Design the corner piece that joins a robot's elbow joint to its forearm, with three wires passing through it. Take the crossing of the elbow axis and the forearm axis, which are square to each other, as datum. The elbow's face lies 58.4 mm along its axis and has a 116 mm skin, a 93 mm rim and 16 radial V teeth; the forearm's face lies 65 mm along its own axis, with a 97 mm skin, a 74 mm rim and 12 teeth. All teeth have 30° flanks and reach 1.1 mm past the face, and on each face one tooth is 2 mm wider a side to set the angle: on the elbow's face the one toward the forearm, on the forearm's face the one farthest from the elbow. An 11 mm wide clamp ring grips each pair of rims on 30° flanks behind them. A rubber band, flush with the skin and pinched against its end 6 mm behind the face, covers each ring and keeps splashes out. The elbow's peak torque is 150 Nm, and its brake slips at up to 260 Nm. The piece is exposed to splashes and touch; 6,000 are made a year.

A hollow corner with two precise faces suits a casting. The skin fans through 90° and narrows from 116 to 97 mm, so it runs into both neighbours without a step. Its wall is 4 mm.

The inside is wider than the mouths, which are 80 and 52 mm across, so no steel core could be drawn out. A sand core in a gravity die solves this, and A356 suits that process.

Both faces are turned after casting, with the rim, 30° flank and neck for the clamp. V pockets 1.4 mm deep take the teeth and leave 0.3 mm free at their tips, so the flanks bear. The pocket for the wide tooth is 0.5 mm wider a side still: that tooth only sets the angle.

The weakest sections are the two necks and the webs behind them. The forearm's web carries the load from its neck, at 34 mm radius, 10.5 mm out to the skin. When the brake slips at 260 Nm, the neck pulls on it with up to 260,000 / (π × 34²) = 72 N/mm. The thin skin does little to keep the web's edge from tilting, so a 4.5 mm web might see 6 × 72 × 10.5 / 4.5² = 224 MPa, and A356 yields at about 180 even in T6. The web hands this bending on to the neck, which is 68 mm outside. To the middle of a 3.5 mm wall the lever would be 12.25 mm, so such a neck might see 6 × 72 × 12.25 / 3.5² = 432 MPa, besides 260,000 / 10,900 = 24 MPa as a tube. So web and neck are both 8 mm thick here, and the casting is heat-treated to T6 before its faces are turned. The web then sees up to 6 × 72 × 10.5 / 8² = 71 MPa, and the neck 6 × 72 × 14.5 / 8² = 98 MPa and 13 as a tube, 111 in all. This leaves the forearm's mouth 52 mm wide, which still lets the wires and their plugs through. The same torque only twists the elbow's neck, with 260,000 / (2π × 41.75² × 3.5) = 7 MPa. But the base joint has the same brake, and when the upper arm stands upright, a sideways push on the tool can bend the elbow's neck with 260 Nm too. That is 260,000 / (π × 43.5²) = 44 N/mm, so the 4.5 mm web there may see 6 × 44 × 10.5 / 4.5² = 137 MPa, and the 3.5 mm neck 6 × 44 × 12.25 / 3.5² = 264 MPa and 14 as a tube, which is past yield. Before the piece is made, both must be thickened inward to 8 mm at this end too. That brings the web down to 43 MPa, and the neck to 6 × 44 × 14.5 / 8² = 60 MPa and 7 as a tube, and narrows the elbow's mouth to 71 mm. The model still has the 4.5 mm web and the 3.5 mm neck wall at the elbow. Powder coating protects the outside.

CAD program (CadQuery, mm):

```python
"""Elbow bend. The origin is where the two axes cross; z points to the elbow, x to the forearm."""

from math import cos, radians, sin, tan
import cadquery as cq

ELBOW_STEP = 131.2


class LARGE:
    r = 58
    flange_face = -72.8


CLAMP_IN = 11.5
NECK_IN = 14.5
RIM_T = 2.2
NECK_LENGTH = 6
FLANK = 30
POCKET_DEPTH = 1.4
KEY_TOOTH = 2
KEY_POCKET = KEY_TOOTH + 0.5  # its pocket is wider still, so that this tooth only clocks the joint and the equal teeth bear
BEND_R = 48.5
BEND_WALL = 4
TEETH = {LARGE.r: 16, BEND_R: 12}
BORE_IN = {LARGE.r: 18, BEND_R: 22.5}  # the forearm's neck has a wall of 8; the elbow's still has 3.5, and must get 8 too
WEB_T = {LARGE.r: 4.5, BEND_R: 8}  # between neck and skin; the elbow's must get 8 too
BEND_X = 59  # where its skin ends toward the forearm
BEND_Z = ELBOW_STEP + LARGE.flange_face - NECK_LENGTH  # and toward the elbow


def lean(angle, height):
    return tan(radians(angle)) * height


def polar(r, angle):
    return r * cos(radians(angle)), r * sin(radians(angle))


def spaced(count, first=0):
    return [first + 360 * k / count for k in range(count)]


def clamp_neck(r):
    """Rim, 30 degree flank and neck of a clamped flange whose skin has radius r, with its face at z = 0."""
    flank = RIM_T + lean(FLANK, NECK_IN - CLAMP_IN)
    return (
        cq.Workplane("XZ")
        .polyline([
            (0, -NECK_LENGTH),
            (r - NECK_IN, -NECK_LENGTH),
            (r - NECK_IN, -flank),
            (r - CLAMP_IN, -RIM_T),
            (r - CLAMP_IN, 0),
            (0, 0),
        ])
        .close()
        .revolve(360, (0, 0, 0), (0, 1, 0))
    )


def face_pockets(r):
    """Radial V pockets under z = 0, the first wider."""
    prisms = []
    for angle in spaced(TEETH[r]):
        key = 0 if angle else KEY_POCKET
        root = key + POCKET_DEPTH / lean(FLANK, 1)
        floor = [(-key, -POCKET_DEPTH), (key, -POCKET_DEPTH)] if key else [(0, -POCKET_DEPTH)]
        prism = (
            cq.Workplane("YZ", origin=(r - BORE_IN[r] - 2, 0, 0))
            .polyline([(-root, 0), *floor, (root, 0)])
            .close()
            .extrude(BORE_IN[r] - CLAMP_IN + 3)
            .rotate((0, 0, 0), (0, 0, 1), angle)
        )
        prisms.append(prism.val())
    return cq.Compound.makeCompound(prisms)


BEND_ENDS = (
    (LARGE.r, cq.Plane((0, 0, BEND_Z + NECK_LENGTH), (1, 0, 0), (0, 0, 1))),
    (BEND_R, cq.Plane((BEND_X + NECK_LENGTH, 0, 0), (0, 0, -1), (1, 0, 0))),
)


def bend_body(wall=0):
    """Circles that fan through 90 degrees about the inner corner and narrow toward the forearm."""
    rings = []
    for k in range(9):
        c, s = polar(1, 90 * k / 8)
        r, arm = LARGE.r + (BEND_R - LARGE.r) * s * s, BEND_X + (BEND_Z - BEND_X) * s * s
        plane = cq.Plane((BEND_X - arm * c, 0, BEND_Z - arm * s), (c, 0, s), (s, 0, -c))
        rings.append(cq.Workplane(plane).circle(r - wall).val())
    return cq.Workplane(obj=cq.Solid.makeLoft(rings))


def bend_room(beyond=1):
    """The cored inside of the bend, running so far past its faces."""
    room = bend_body(BEND_WALL)
    for r, plane in BEND_ENDS:
        inside = cq.Workplane(plane).workplane(offset=-NECK_LENGTH - WEB_T[r]).rect(400, 400).extrude(-200)
        room = room.intersect(inside)
    for r, plane in BEND_ENDS:
        depth = NECK_LENGTH + BEND_WALL + 8
        bore = cq.Workplane(plane).workplane(offset=-depth).circle(r - BORE_IN[r]).extrude(depth + beyond)
        room = room.union(bore)
    return room


bend = bend_body()
for r, plane in BEND_ENDS:
    bend = bend.union(clamp_neck(r).val().moved(plane.location))
bend = bend.cut(bend_room())
for r, plane in BEND_ENDS:
    bend = bend.cut(face_pockets(r).moved(plane.location))

result = bend
```
